- Wall box on a press-side machine, joining cabinet leads, machine leads and clamp air. Oil mist and dust stay out.
- Datum: centre of the back; left and right as seen from the front.
- Hung on four M6 screws at ±76 across, ±100 up, with 10 mm spacers between back and wall. Room: 230 wide, 300 high, 130 deep.
- Inside, all on M4: valve, 92 tall off the back, at ±20 up and down from (0, 29); terminal strip at ±50 across from (0, 78); earth bar at ±31 across from (0, -82); earth screw at (-76, 60).
- Five 20 mm round sockets underneath, 32 apart.
- Cable grommets for 50 mm holes: left at -41, right at -56. Hose grommets for 16 mm holes: left at 29, right at 84. All of these and the sockets sit 45 out from the back.
- A lid slips over the front and is screwed from the sides.
- 60 a year.

The valve stands tallest, so it sets the depth: 92 mm plus the 2 mm back, with 14 mm over it, makes 108 mm. The face is 196 x 252 mm, which leaves space round the fittings for leads to bend.

I fold it from 2 mm DC01 as a tray with four walls that lap at the corners, and weld those corners shut, because an open fold would let oil mist in. Powder coat follows, with a 16 mm spot masked inside round the earth screw's hole, because the earth lug needs bare metal under it.

An M4 thread gets less than three turns in 2 mm sheet, so clinch nuts are pressed in: seven in the back for valve, strip, earth bar and earth screw, and four in the side walls for the lid, 8 mm from the front edge. That leaves the front rim whole for the lid to seal on.

The sockets point down, so that oil runs off the plugs. Their holes are 20.4 mm. The four mounting holes are 7 mm and lie near the corners, clear of everything inside.

CAD program (build123d, mm):

```python
"""Junction box, drawn lying on its back: from the centre of the back's outer face, x runs right, y up the wall and z (UP below) out to the front."""

import math
from build123d import *

FAR = (0, 1, 0)
UP = (0, 0, 1)
BOTH = (-1, 1)
CUT = Mode.SUBTRACT
CLINCH = {4: (5.4, 7.9, 2), 6: (8.7, 11, 4)}  # self-clinching nuts: hole, body, height
SHEET_T = 2
BOX_W = 196
BOX_H = 252
BOX_D = 108
BOX_HOLES, LID_HOLES, LID_SCREW_IN = [(a * 76, b * 100) for a in BOTH for b in BOTH], (-90, 90), 8
PORT_DEPTH, SOCKETS, SOCKET_D, CABLE_HOLE_D, SMALL_PORT_D = 45, [32 * k for k in range(-2, 3)], 20, 50, 16
EARTH_BAR = (0, -82)
EARTH_BAR_HOLES = (-31, 31)
BIG_PORTS, SMALL_PORTS = [(-1, -41), (1, -56)], [(-1, 29), (1, 84)]  # side, height
VALVE, VALVE_HOLES, BOX_STRIP, STRIP_HOLES, EARTH = (0, 29), (-20, 20), (0, 78), (-50, 50), (-76, 60)


def aim(at, way):
    """A place with its z along way."""
    return Plane(at, z_dir=way).location


def rods(points, way, d, length, mode=Mode.ADD):
    with Locations(*[aim(p, way) for p in points]):
        Cylinder(d / 2, length, align=(Align.CENTER, Align.CENTER, Align.MIN), mode=mode)


def holes(points, way, d, depth):
    rods(points, way, d, depth, CUT)


def prism(plane, corners, depth, mode=Mode.ADD):
    """An outline of corners (u, v) or (u, v, radius), extruded along the plane's normal."""
    with BuildSketch(plane) as outline:
        Polygon(*[c[:2] for c in corners], align=None)
        for u, v, radius in [c for c in corners if len(c) == 3]:
            fillet(outline.vertices().sort_by_distance((u, v, 0))[0], radius)
    extrude(outline.sketch, depth, dir=plane.z_dir, mode=mode)


def flange(plane, a, b, t, radius, angle, leg, leg_b=None):
    """Bends a leg from the edge a-b of a sheet that lies on the plane, left of that edge; a positive angle folds up. Gives the leg's plane."""
    start, end = plane.from_local_coords((*a, 0)), plane.from_local_coords((*b, 0))
    root, length, centre = Plane(start, x_dir=end - start, z_dir=plane.z_dir), (end - start).length, t + radius if angle > 0 else -radius
    with BuildSketch(Plane(start, x_dir=root.x_dir, z_dir=-root.y_dir)) as edge:
        Rectangle(length, t, align=Align.MIN)
    revolve(edge.sketch, Axis(start + root.z_dir * centre, root.x_dir * -math.copysign(1, angle)), abs(angle))
    bent = Plane(root.location * Pos(0, 0, centre) * Rot(-angle, 0, 0) * Pos(0, 0, -centre))
    prism(bent, [(0, 0), (0, -leg), (length, -(leg_b or leg)), (length, 0)], t)
    return bent


def pan(corners, t, angle, leg, first=0, less=0):
    """A sheet with a leg on every edge from the first, every other one shorter by less, and a relief at each corner. Gives each leg's plane and length."""
    prism(Plane.XY, corners, t)
    legs = []
    for k, (a, b) in list(enumerate(zip(corners, corners[1:] + corners[:1])))[first:]:
        relief = (Vector(b) - Vector(a)).normalized() * 0.5
        legs.append((flange(Plane.XY, tuple(Vector(a) + relief)[:2], tuple(Vector(b) - relief)[:2], t, t, angle, leg - k % 2 * less), math.dist(a, b) - 1))
    return legs


def closed_pan(corners, t, angle, leg):
    """A pan whose walls lap at the corners."""
    for k, (wall, length) in enumerate(pan(corners, t, angle, leg)):  # the corners are welded tight and ground; the beads are left undrawn
        lap = 0.5 + (t - 0.2 if k % 2 else 2 * t)
        prism(wall, [(-lap, 0), (-lap, -leg), (length + lap, -leg), (length + lap, 0)], t)


def symmetric(half):
    """A whole outline from its right half."""
    return half + [(-c[0], *c[1:]) for c in reversed(half)]


def level(points, z, x0=0, y0=0):
    return [(x0 + x, y0 + y, z) for x, y in points]


def box_nuts():
    return (level([(0, v) for v in VALVE_HOLES], 0, *VALVE) + level([(u, 0) for u in STRIP_HOLES], 0, *BOX_STRIP)
            + level([(u, 0) for u in EARTH_BAR_HOLES], 0, *EARTH_BAR) + level([EARTH], 0))


t, x, y = SHEET_T, BOX_W / 2, BOX_H / 2
with BuildPart() as box:
    closed_pan(symmetric([(x - 2 * t, 2 * t - y), (x - 2 * t, y - 2 * t)]), t, 90, BOX_D - 2 * t)
    holes(level(BOX_HOLES, 0), UP, 7, t)
    holes(box_nuts(), UP, CLINCH[4][0], t)
    holes([(u, -y, PORT_DEPTH) for u in SOCKETS], FAR, SOCKET_D + 0.4, t)
    for ports, d in ((BIG_PORTS, CABLE_HOLE_D), (SMALL_PORTS, SMALL_PORT_D)):
        for s, v in ports:
            holes([(s * x, v, PORT_DEPTH)], (-s, 0, 0), d, t)
    for s in BOTH:
        holes([(s * x, v, BOX_D - LID_SCREW_IN) for v in LID_HOLES], (-s, 0, 0), CLINCH[4][0], t)

result = box.part
```
